A mounting deck is needed between the two aluminium frame rails of a patrol robot, whose level tops are 25 mm wide with inner faces 248 apart; a cross tube lies flush between them, and its centre, on the robot's centre line, is the datum. The deck carries a charging slide on M3 screws 45 mm ahead of the datum, at 14, 54, 94 and 134 to the left; its actuator on M4 screws 27 and 63 ahead, at 28 and 128 to the right; and a rail with 1.2 kg of electrical units on M4 screws 29 behind, at 0 and 100 to either side. The actuator pushes sideways with up to 150 N, 35 mm above the deck, everything is screwed on from above under a weatherproof shell, and 100 decks are made a year.

The loads are small; what counts is a flat seat and threads in the right places. A plain laser-cut plate of 5052 does this, and the alloy welds well to the rails.

I make it 166 × 288 mm. The rails' outer faces are 298 apart, so 5 mm of each rail top stays free for the weld. The cross tube props the plate near its middle, all the way from rail to rail.

Some screws stand over the rails, where no nut can be reached, so all eleven holes are tapped in the plate itself. At 5 mm thick it gives M3 ten turns of thread and M4 seven. Screws must not reach deeper than that, or they meet the rail. The corners have a 5 mm radius.

The model, in FreeCAD:

```python
"""Front deck.

The origin lies level with the rails' tops, under the plate's middle, 15 ahead of the datum. Ahead is -x, left is -y.
The x positions named below are the robot's own, in which the datum lies at -160; DECK_X is the plate's middle.
"""

import FreeCAD as App
import Part
from FreeCAD import Vector


def grid(xs, ys):
    return [(x, y) for x in xs for y in ys]


def shifted(centre, points):
    return [(centre[0] + x, centre[1] + y) for x, y in points]


def on(origin, points):
    """Places on a level plane through the origin given."""
    return [origin + Vector(x, y, 0) for x, y in points]


def drill(part, places, d, depth):
    """Flat-bottomed holes into the part, straight down from each place."""
    return part.cut([Part.makeCylinder(d / 2, depth, p, Vector(0, 0, -1)) for p in places])


FLAP_X = -211
RAIL_IN = 124
RAIL_WIDE = 25
RAIL_OUT = RAIL_IN + RAIL_WIDE
DECK_X, DECK_LONG, DECK_T = -175, 166, 5
DIN_X, DIN_SCREWS = -131, (-100, 0, 100)
PLUG_X = FLAP_X + 6
SLIDE_Y = -74
SLIDE_SCREWS = (-60, -20, 20, 60)
ACTUATOR_Y = 8
ACTUATOR_HOLES = grid((-18, 18), (20, 120))

deck_wide = 2 * RAIL_OUT - 10
plate = Part.makeBox(DECK_LONG, deck_wide, DECK_T, Vector(-DECK_LONG / 2, -deck_wide / 2, 0))
plate = plate.makeFillet(5, [e for e in plate.Edges if e.BoundBox.ZLength > DECK_T / 2])
top = Vector(-DECK_X, 0, DECK_T)
plate = drill(plate, on(top, [(PLUG_X, SLIDE_Y + y) for y in SLIDE_SCREWS]), 3, DECK_T)
plate = drill(plate, on(top, [*grid([DIN_X], DIN_SCREWS), *shifted((PLUG_X, ACTUATOR_Y), ACTUATOR_HOLES)]), 4, DECK_T)

result = plate
Part.show(result)
```
